Three steel jaws, 29.92 mm wide, slide radially at 0, 120 and 240° in the top of a gripper's 120 mm round body, and this part must hold them down while fingers up to 19 mm wide, reaching in to 29 mm from the axis, stand on them and move 10 mm. The body offers pairs of M8 threads, 20 deep, 44 mm out along each jaw and 22 to either side, for button-head screws with heads 14 x 4.4 mm that must not stand proud, and 6 mm dowels 37.5 out at 60, 180 and 300°; at those same angles the host's M6 bolts pass down 14.5 mm wide pockets centred 54 out. Each jaw can pull up with 833 N, or tip under 1,027 N pushing outwards 40 mm above its top; 400 are needed a year.

The jaws rub on the underside and lever against it, so this is a guide as well as a lid. I make it from 42CrMo4: a laser-cut blank, milled, hardened, then ground to 7 mm. Aluminium would need a coating and more thickness.

Each slot is 19.5 wide and starts 25.5 from the axis, with 3 mm corners. That passes the finger and still leaves 5.2 mm of plate over each shoulder of the jaw. The straight pull puts about 420 N on each of the six screws, small for an M8.

Counterbores 15 across and 4.5 deep sink the heads by 0.1 mm and leave 2.5 mm of steel beneath. The dowel holes are 6.06, a slip fit with a lead-in underneath, so the plate lifts off for service. Notches 14.5 wide in the rim continue the bolt pockets.

The model, in CadQuery:

```python
"""Top plate."""

import math
import cadquery as cq

MOUTH = 0.3  # lead-in of the dowel holes
EDGE = 0.3  # broken edges
JAWS = 3
JAW_ANGLES = [k * 360 / JAWS for k in range(JAWS)]
BETWEEN_JAWS = 180 / JAWS
BODY_D = 120
POCKET_W = 14.5
MOUNT_R = 54
PLATE_T, PLATE_CHAMFER = 7, 0.8
SLOT_W, SLOT_END_X, SLOT_CORNER = 19.5, 25.5, 3
PLATE_SCREW_X, PLATE_SCREW_Y = 44, 22
PLATE_CBORE_D, PLATE_CBORE_DEPTH = 15, 4.5
PLATE_HOLE_D = 9
DOWEL_R, DOWEL_D = 37.5, 6
DOWEL_SLIP = 0.06


def turned(x, y, angle):
    c, s = math.cos(math.radians(angle)), math.sin(math.radians(angle))
    return x * c - y * s, x * s + y * c


def plate_screws(turn=0):
    """The six plate screws, a pair astride each jaw."""
    return [turned(PLATE_SCREW_X, side * PLATE_SCREW_Y, a + turn) for a in JAW_ANGLES for side in (-1, 1)]


plate = cq.Workplane("XY").circle(BODY_D / 2).extrude(PLATE_T).faces(">Z").edges().chamfer(PLATE_CHAMFER)

# finger slots over the jaws, notches over the bolt pockets
slots = (
    cq.Workplane("XY")
    .polarArray(SLOT_END_X + BODY_D / 4, 0, 360, JAWS)
    .rect(BODY_D / 2, SLOT_W)
    .extrude(PLATE_T)
    .edges("|Z")
    .fillet(SLOT_CORNER)
)
notches = (
    cq.Workplane("XY")
    .polarArray(MOUNT_R + POCKET_W, BETWEEN_JAWS, 360, JAWS)
    .slot2D(3 * POCKET_W, POCKET_W)
    .extrude(PLATE_T)
)
plate = plate.cut(slots).cut(notches)

plate = (
    plate.faces(">Z")
    .workplane(origin=(0, 0, 0))
    .pushPoints(plate_screws())
    .cboreHole(PLATE_HOLE_D, PLATE_CBORE_D, PLATE_CBORE_DEPTH)
    .faces(">Z")
    .edges("%CIRCLE")
    .filter(lambda e: abs(e.radius() - PLATE_CBORE_D / 2) < 0.01)
    .chamfer(EDGE)
)

# dowel holes, with their lead-in underneath
plate = (
    plate.faces("<Z")
    .workplane(origin=(0, 0, 0))
    .polarArray(DOWEL_R, BETWEEN_JAWS, 360, JAWS)
    .cskHole(DOWEL_D + DOWEL_SLIP, DOWEL_D + 2 * MOUTH, 90)
)

result = plate
```
